- The fixed part of a small outrunner motor: it holds the bearings and the stator, and bolts to a plastic arm.
- Datum: mounting face at z = 0, motor axis.
- Bearings: two, 9 mm outside and 4 mm wide, with outer faces at z = 0 and z = 21.
- Stator: bore 11.04 mm, from z = 7 to 19. Its coils reach down to z = 5.5 and in to 6.9 mm from the axis.
- Rotor: 27.5 mm across, lower edge at z = 5.5, turning at 7,000 rpm.
- Arm: four M3 x 8 screws through 4 mm of plastic, on circles of 16 mm (45 and 225 degrees) and 19 mm (135 and 315 degrees).
- Three motor leads, 1.8 mm thick, leave side by side toward 180 degrees at z = 1.3.
- Loads: 6.7 N upward, 0.15 N m, about 40 W of heat.
- 4,000 a year.

Two bearings on one axis and a hot stator call for a metal part with round seats. I turn it from 6061 in two set-ups, then mill the windows and screw holes.

The tube is 11 mm outside. Its bearing seats are 8.99 mm for a light press, and an 8 mm bore between them leaves a shoulder for each ring. A 12.4 mm step stops the stator at z = 7 and stays inside the coils.

The flange is 27.5 mm across, flush with the rotor, and 5 mm thick. That leaves 0.5 mm below the turning rim and takes the 4 mm of screw that comes through the arm.

Four 6 mm windows let air in between the screws. Each opens outward through a notch 2.6 mm high, and the leads leave by one of them. The stator can be bonded: 0.15 N m on the tube is 27 N over 415 mm², under 0.1 MPa.

The model, in OpenSCAD:

```openscad
// Motor base.

$fn = 96;
eps = 0.01;

MOTOR_HOLES = [for (h = [[16, 45], [19, 135], [16, 225], [19, 315]]) h[0] / 2 * [cos(h[1]), sin(h[1])]];  // 16 x 19 motor cross
MOTOR_D = 27.5;
BASE_H = 5;
BASE_EDGE = 0.8;
TUBE_D = 11;
TUBE_H = 21;
TUBE_BORE = 8;
STEP_D = 12.4;
BEARING_D = 9;
BEARING_W = 4;
BEARING_SEAT = BEARING_D - 0.01;  // press fit
WINDOW_R = 9.6;
WINDOW_D = 6;
NOTCH_H = 2.6;
STACK_Z = 7;

r = MOTOR_D / 2;
seat = BEARING_SEAT / 2;
bore = TUBE_BORE / 2;
c = 0.3;
profile = [
    [seat + c, 0], [r - BASE_EDGE, 0], [r, BASE_EDGE], [r, BASE_H - c], [r - c, BASE_H],
    [STEP_D / 2, BASE_H], [STEP_D / 2, STACK_Z], [TUBE_D / 2, STACK_Z],
    [TUBE_D / 2, TUBE_H - c], [TUBE_D / 2 - c, TUBE_H], [seat + c, TUBE_H], [seat, TUBE_H - c],
    [seat, TUBE_H - BEARING_W], [bore, TUBE_H - BEARING_W],
    [bore, BEARING_W], [seat, BEARING_W], [seat, c]
];

module window() {
    translate([WINDOW_R, 0, -eps])
        cylinder(d = WINDOW_D, h = BASE_H + 2 * eps);
    translate([WINDOW_R, -WINDOW_D / 2, -eps])
        cube([r, WINDOW_D, NOTCH_H + eps]);
}

difference() {
    rotate_extrude() polygon(profile);

    for (a = [0 : 90 : 270])
        rotate([0, 0, a]) window();

    for (p = MOTOR_HOLES)
        translate([p[0], p[1], -eps])
            cylinder(d = 3, h = BASE_H + 2 * eps);
}
```
